Front and rear of a microphone head are each closed by one of these guards, 6,000 a year, which must let speech through up to 10 kHz, keep fingers out and look like the 1940s. It fits into a brass hoop of 2.5 mm strip, 61 mm wide inside and 34 mm deep, whose inside top is 112.5 mm above the pivot axis and has 4.5 mm screw holes 16.5 mm either side of the middle; its foot presses on felt 2.2 mm above the axis, inside a rim 61.4 x 46.4 mm. At the middle of the rim's left and right sides a lug 15 mm wide stands inside it, up to 23.5 mm above the axis, and the guard must end short of these. The parts behind it reach 19.4 mm from the head's middle plane, and a cloth lining 0.5 mm thick goes between. Together with the hoop it should make a stiff cover that can be gripped.

Stiffness comes from shape and from the joint. The guard is a shallow brass pan, 0.8 mm thick, with a face curved to a 245 mm radius and edges rounded to 4 mm. The face stands 28 mm from the middle plane at its crown, which clears the parts and lining behind.

The sheet is punched with 1.2 mm square holes at a pitch of 2.1 mm, so 1.44 / 4.41 = 33% is open, and then pressed. The side and top walls are pierced right up to the hoop, with holes up to 2.4 mm long. Beyond that a plain rim, 9 mm deep, lies inside the hoop for soldering, with 0.05 mm of gap on each side. Brass solders well and can be chromed together with the hoop.

One tab at the top has a 4.5 mm hole that lines up with a screw hole and locates the guard for soldering. It is off centre, so the same piece turned round fits the other side.

CAD program (build123d, mm):

```python
"""Grille. The origin lies in the head's middle plane, 55.85 mm above the pivot axis; z is up."""

from math import sqrt
from build123d import *

CLEAR = {2: 2.4, 3: 3.4, 4: 4.5}
HEAD_W = 66
LEDGE_Z = 1
BAND_T = 2.5
BAND_D = 34
BAND_TOP = 115
TOP_SCREW_X = 16.5
GRILLE_CROWN, GRILLE_BARREL, GRILLE_R, GRILLE_T = 28, 245, 4, 0.8
MESH_PITCH, MESH_HOLE, MESH_GRID, MESH_WRAP = 2.1, 1.2, (28, 51), 2.1
GRILLE_EDGE = 8
SOLDER_GAP = 0.05
GRILLE_TRIM = 3
TAB_W = 10
FELT_T = 1.5
FELT_SQUEEZE = 0.3
GRILLE_W = HEAD_W - 2 * (BAND_T + SOLDER_GAP)
GRILLE_TOP = BAND_TOP - BAND_T
GRILLE_H = GRILLE_TOP - (LEDGE_Z + FELT_T - FELT_SQUEEZE) + GRILLE_TRIM
UNDER_EDGE = (Align.CENTER, Align.MAX)


def pillow(inset):
    """The grille's form, solid and so much under its outer face: a barrel with rounded edges, bulging toward -y."""
    with BuildPart() as p:
        with BuildSketch(Plane.YZ):
            with Locations((GRILLE_BARREL - GRILLE_CROWN, 0)):
                Circle(GRILLE_BARREL - inset)
            Rectangle(2 * GRILLE_CROWN + 2, GRILLE_H - 2 * inset, mode=Mode.INTERSECT)
        extrude(amount=GRILLE_W / 2 - inset, both=True)
        fillet(p.edges().filter_by(lambda e: e.center().Y < GRILLE_CROWN), GRILLE_R - inset)
    return p.part


def wall_openings(z):
    """Middle (y) and length of each opening in the grille's wall at this height."""
    barrel = GRILLE_BARREL - GRILLE_R
    start = GRILLE_BARREL - GRILLE_CROWN - sqrt(barrel**2 - z**2) - MESH_WRAP
    wire = MESH_PITCH - MESH_HOLE
    wall = wire - BAND_D / 2 - start
    count = min(round(wall / MESH_PITCH), 3)  # three longer openings where the wall is deep
    return [(start + (k + 0.5) * wall / count - wire / 2, wall / count - wire) for k in range(count)]


def mesh_openings():
    """Middle and sizes of the openings in the face (x, z), the side walls (y, z) and the top wall (x, y)."""
    xs, zs = ([(k - (count - 1) / 2) * MESH_PITCH for k in range(count)] for count in MESH_GRID)
    face = [(x, z) for x in xs for z in zs] + [(x, zs[-1] + MESH_PITCH) for x in xs[1:-1]]  # the two top corners stay whole
    return ([(x, z, MESH_HOLE, MESH_HOLE) for x, z in face],
            [(y, z, length, MESH_HOLE) for z in zs for y, length in wall_openings(z)],
            [(x, y, MESH_HOLE, length) for x in xs[1:-1] for y, length in wall_openings(GRILLE_H / 2 - GRILLE_R)])


with BuildPart() as p:
    add(pillow(0))
    add(pillow(GRILLE_T), mode=Mode.SUBTRACT)
    # The rim ends under the band, but for a tab whose hole locates it for soldering
    with BuildSketch(Plane.XY.offset(GRILLE_H / 2)):
        with Locations((0, -GRILLE_EDGE)):
            Rectangle(HEAD_W, GRILLE_CROWN, align=UNDER_EDGE)
    extrude(amount=GRILLE_TRIM - GRILLE_H, mode=Mode.INTERSECT)
    with BuildSketch(Plane.XY.offset(GRILLE_H / 2)):
        with Locations((-TOP_SCREW_X, 0)):
            SlotCenterPoint((0, -GRILLE_EDGE / 2), (0, 0), TAB_W)
            Circle(CLEAR[4] / 2, mode=Mode.SUBTRACT)
    extrude(amount=-GRILLE_T)
    # The mesh
    face, sides, top = mesh_openings()
    for plane, openings, depth in ((Plane.XY.offset(GRILLE_H / 2), top, GRILLE_R), (Plane.YZ, sides, HEAD_W), (Plane.XZ.offset(GRILLE_CROWN), face, GRILLE_CROWN)):
        add([plane * Pos(u - w / 2, v - h / 2, -depth / 2) * Solid.make_box(w, h, depth) for u, v, w, h in openings], mode=Mode.SUBTRACT)

result = p.part
```
